We need the end fitting for a flexible vacuum hose, 4,000 a year. It connects a thin corrugated tube to a KF50 port. Measure everything from the seal face.

- **Port side:** 75 mm outside, 3 mm rim, then a clamp back rising at 15 degrees. A recess 52.2 mm across and 2.5 mm deep takes the centring ring, whose O-ring seals on the flat face. The port's bore is 50 mm; don't throttle it.
- **Clamp:** smallest bore 59 mm, reaching 12 mm behind the seal face.
- **Hose side:** the tube is 304 stainless, 0.25 mm thick. It ends in a flare 66 mm across, whose edge lies 17.7 mm behind the seal face. Join it there all round, helium tight, with no shut pocket toward the vacuum. The joint is reached only from outside.

The hose pulls with up to 660 N along the axis. The assembly is baked at up to 150 °C.

The difficulty is joining a 0.25 mm tube to a solid ring, so the hose end decides the shape. I use 304, the same as the tube, and edge weld the two.

The back flares at 55 degrees to the axis, out to a lip 65.5 mm across with a 0.3 mm edge. That edge melts evenly with the tube's, which stands 0.25 mm proud as filler. The pull puts about 660/(π × 65.5 × 0.3) = 11 MPa of shear on it; bending from the flexing tube comes on top, and the joint's life is to be tested. The lip's back is flat, so the gap inside the weld can stay open to the bore.

The neck is 57 mm, 1 mm clear of the clamp all round, and stays straight to nearly 14 mm. The bore is 50 mm, like the port's, which leaves a 3.5 mm neck wall.

The part is turned from hollow bar. Seal face, rim and recess are cut in one grip so that they run true; after parting off, a second grip faces the lip. Fillets of 1.2 mm ease the neck's corners, and 0.3 mm chamfers break the seal face's edges. The lip's outer edge stays square for welding.

The model, in FreeCAD:

```python
"""Flange. Seal face on z = 0, weld lip up."""

import math
import FreeCAD as App
import Part
from FreeCAD import Vector

FLANGE_D = 75
FLANGE_L = 17.7
RIM = 3
TAPER = 15
RECESS_D = 52.2
RECESS_DEPTH = 2.5
BORE_D = 50
EDGE_BREAK = 0.3
NECK_D = 57
NECK_FILLET = 1.2
LIP_EDGE = 0.3  # about one wall, so that lip and bellows melt together
LIP_ANGLE = 55
WALL = 0.25  # of the corrugated tube
FLARE_D = 66
LIP_D = FLARE_D - 2 * WALL  # the flare stands one wall proud, as filler
NECK_START = RIM + (FLANGE_D - NECK_D) / 2 * math.tan(math.radians(TAPER))
NECK_END = FLANGE_L - LIP_EDGE - (LIP_D - NECK_D) / 2 / math.tan(math.radians(LIP_ANGLE))


def rounded(before, corner, after, radius):
    """Start, middle and end of the arc that rounds a corner between two neighbouring points."""
    u = (before - corner).normalize()
    v = (after - corner).normalize()
    half = u.getAngle(v) / 2
    setback = radius / math.tan(half)
    middle = corner + (u + v).normalize() * (radius / math.sin(half) - radius)
    return corner + u * setback, middle, corner + v * setback


def flange_section():
    """Half section of the flange: radius along x, height over the seal face along z."""
    rim_bottom = Vector(FLANGE_D / 2, 0, EDGE_BREAK)
    rim_top = Vector(FLANGE_D / 2, 0, RIM)
    neck_start = Vector(NECK_D / 2, 0, NECK_START)
    neck_end = Vector(NECK_D / 2, 0, NECK_END)
    lip = Vector(LIP_D / 2, 0, FLANGE_L - LIP_EDGE)

    rim_arc = rounded(rim_bottom, rim_top, neck_start, EDGE_BREAK)
    start_arc = rounded(rim_top, neck_start, neck_end, NECK_FILLET)
    end_arc = rounded(neck_start, neck_end, lip, NECK_FILLET)

    outline = Part.makePolygon([
        end_arc[2],
        lip, Vector(LIP_D / 2, 0, FLANGE_L),  # weld lip
        Vector(BORE_D / 2 + EDGE_BREAK, 0, FLANGE_L), Vector(BORE_D / 2, 0, FLANGE_L - EDGE_BREAK),  # bore
        Vector(BORE_D / 2, 0, RECESS_DEPTH + EDGE_BREAK), Vector(BORE_D / 2 + EDGE_BREAK, 0, RECESS_DEPTH),
        Vector(RECESS_D / 2, 0, RECESS_DEPTH), Vector(RECESS_D / 2, 0, EDGE_BREAK),  # recess
        Vector(RECESS_D / 2 + EDGE_BREAK, 0, 0), Vector(FLANGE_D / 2 - EDGE_BREAK, 0, 0),  # seal face and rim
        rim_bottom,
        rim_arc[0],
    ])
    return Part.Face(Part.Wire([
        Part.Arc(*rim_arc).toShape(),
        Part.makeLine(rim_arc[2], start_arc[0]),  # taper and neck
        Part.Arc(*start_arc).toShape(),
        Part.makeLine(start_arc[2], end_arc[0]),
        Part.Arc(*end_arc).toShape(),
        *outline.Edges,
    ]))


flange = flange_section().revolve(Vector(0, 0, 0), Vector(0, 0, 1), 360)

result = flange
Part.show(result)
```
